On the lead screw of a small actuator, M5 x 0.8, a 695 ball bearing must be clamped by its inner ring. The screw's own shoulder holds the ring's other side. I need the nut.

Take the bearing's face as zero. The inner ring is 5 mm in the bore and 7.6 mm outside; the outer ring starts at 7.7 mm and stands still. The housing round the nut is bored to 11.2 mm and closes in at 5.1 mm. The actuator's moving carriage comes as near as 4.8 mm from the bearing's face.

The drive's thrust, 125 N and at most 235 N, comes from either direction, with vibration. The nut is tightened on the bench with threadlocker, before screw and bearing slide into the housing. We build 400 a year.

The room is a ring between 5 and 11.2 mm, so a hexagon would waste it. I make the nut round, 10.6 mm across, and turn it from brass, which threads cleanly and does not seize on a steel screw.

It is 4.6 mm long: nearly six turns of M5, ample for 235 N, and 0.2 mm short of the carriage's nearest approach. The face towards the bearing has a 7 mm boss, 0.4 mm high. It presses on the inner ring alone, and the rest of the nut spins clear of the outer ring.

For tightening there is one radial hole, 2 mm wide and 1.3 mm deep, for the pin of a small hook spanner; a straight tommy bar would tip out of so shallow a hole. The hole stops well short of the thread.

The model, in OpenSCAD:

```openscad
// Thrust nut.

$fn = 96;

THRUST_AT = -40.8;
BEARING_AT = -45.9;
SCREW_D = 5;
THRUST_BORE = 11.2;

THRUST_L = THRUST_AT - 0.5 - BEARING_AT;
THRUST_D = THRUST_BORE - 0.6;
THRUST_OUT = [[7, 0], [7, 0.4], [THRUST_D, 0.4], [THRUST_D, THRUST_L - 0.3], [THRUST_D - 0.6, THRUST_L]];
TOMMY_D = 2;
TOMMY_DEPTH = 1.3;
eps = 0.01;

// A solid of revolution from a half section of (diameter, z).
module turned(profile) {
    rotate_extrude()
        polygon([for (p = profile) [p[0] / 2, p[1]]]);
}

module thrust_nut() { // clamps the bearing's inner ring
    difference() {
        turned(concat(THRUST_OUT, [[SCREW_D, THRUST_L], [SCREW_D, 0]]));
        translate([THRUST_D / 2 - TOMMY_DEPTH, 0, THRUST_L / 2])
            rotate([0, 90, 0])
                cylinder(d = TOMMY_D, h = TOMMY_DEPTH + eps);
    }
}

thrust_nut();
```
